- Turns with a winch drum and moves it 3 mm a turn along its shaft, so that the ropes always leave at the same place.
- Datum: the seat face in the drum's end, positive toward the fixed nut.
- Drum: recess 57 mm in diameter round the seat, four M4 threads on a 46 mm circle. In its middle a 24 mm bore holds a spline nut, whose end lies 2 mm behind the datum and which must not creep out.
- Shaft: 13 mm, passes right through.
- Fixed bronze nut: M36 × 3, from 42 to 86 mm with the lift up. The drum can move 33 mm toward it.
- A bearing face ends the room at 86 mm, which becomes 53 mm at full shift.
- Axial force: about 10 N. Greased.
- 120 a year.

At full shift only 53 mm is left before the bearing, so the screw ends at 52 mm. With the lift up it still reaches 10 mm into the nut. Less the 1.8 mm chamfer at its end, that is nearly three full threads, which is plenty for 10 N.

It is turned from C45 and blackened, a hard partner for the bronze. A 56 × 5 mm flange takes four M4 screws. Behind it a 2 mm spigot of 23.97 mm enters the drum's bore, centres the screw and shuts the spline nut in.

The thread starts 11 mm from the seat, after a 6 mm relief turned to 32 mm. The threading tool runs out there, and the nut, whose mouth comes to 9 mm at full shift, passes over it freely. Inside, a 16 mm bore clears the shaft at the flange and opens to 25 mm under the thread. That leaves about 3.5 mm of wall at the relief.

The model, in build123d:

```python
"""Feed screw."""

import math
from build123d import *

SPLINE_NUT_D = 24
SPIGOT = 2
FEED_D, FEED_L, FEED_FLANGE, FEED_FLANGE_T, FEED_PCD = 36, 52, 56, 5, 46
FEED_BORE, FEED_RELIEF = 16, (32, 6)
CLEARANCE = {3: 3.4, 4: 4.5, 5: 5.5, 6: 6.6, 8: 8.4}
FACING = {"+z": Rot(0, 0, 0), "-z": Rot(180, 0, 0), "+x": Rot(0, 90, 0), "-x": Rot(0, -90, 0), "+y": Rot(-90, 0, 0), "-y": Rot(90, 0, 0)}
UNDER = (Align.CENTER, Align.CENTER, Align.MAX)
CUT = Mode.SUBTRACT


def at(x, y, z, way="+z"):
    """A place whose z axis points the given way; a hole goes in against it, a screw's head stands out along it."""
    return Pos(x, y, z) * FACING[way]


def circle_of(count, pcd, start=0):
    return [(pcd / 2 * math.cos(a), pcd / 2 * math.sin(a)) for a in (math.radians(start + 360 * k / count) for k in range(count))]


def drill(places, d, depth):
    with Locations(*places):
        Cylinder(d / 2, depth, align=UNDER, mode=CUT)


def outline(corners):
    """The (radius, z) points of a turned section from its (diameter, z[, chamfer]) corners."""
    plain, points = [Vector(c[0] / 2, c[1]) for c in corners], []
    for k, corner in enumerate(corners):
        sides = (plain[k - 1], plain[(k + 1) % len(plain)])
        points += [plain[k] + (side - plain[k]).normalized() * corner[2] for side in sides] if len(corner) > 2 else [plain[k]]
    return [(round(p.X, 4), round(p.Y, 4)) for p in points]


def turn(corners, mode=Mode.ADD):
    with BuildSketch(Plane.XZ, mode=Mode.PRIVATE) as section:
        Polygon(*outline(corners), align=None)
    revolve(section.sketch, Axis.Z, mode=mode)


FEED_START = FEED_FLANGE_T + FEED_RELIEF[1]
FEED_SCREW = [(FEED_BORE, -SPIGOT), (SPLINE_NUT_D - 0.03, -SPIGOT, 0.5), (SPLINE_NUT_D - 0.03, 0), (FEED_FLANGE, 0, 0.5), (FEED_FLANGE, FEED_FLANGE_T, 0.5), (FEED_RELIEF[0], FEED_FLANGE_T),
              (FEED_RELIEF[0], FEED_START), (FEED_D, FEED_START), (FEED_D, FEED_L, 1.8), (25, FEED_L, 0.5), (25, FEED_FLANGE_T), (FEED_BORE, FEED_FLANGE_T)]

with BuildPart() as screw:
    turn(FEED_SCREW)
    drill([at(x, y, FEED_FLANGE_T) for x, y in circle_of(4, FEED_PCD, 45)], CLEARANCE[4], FEED_FLANGE_T)

result = screw.part
```
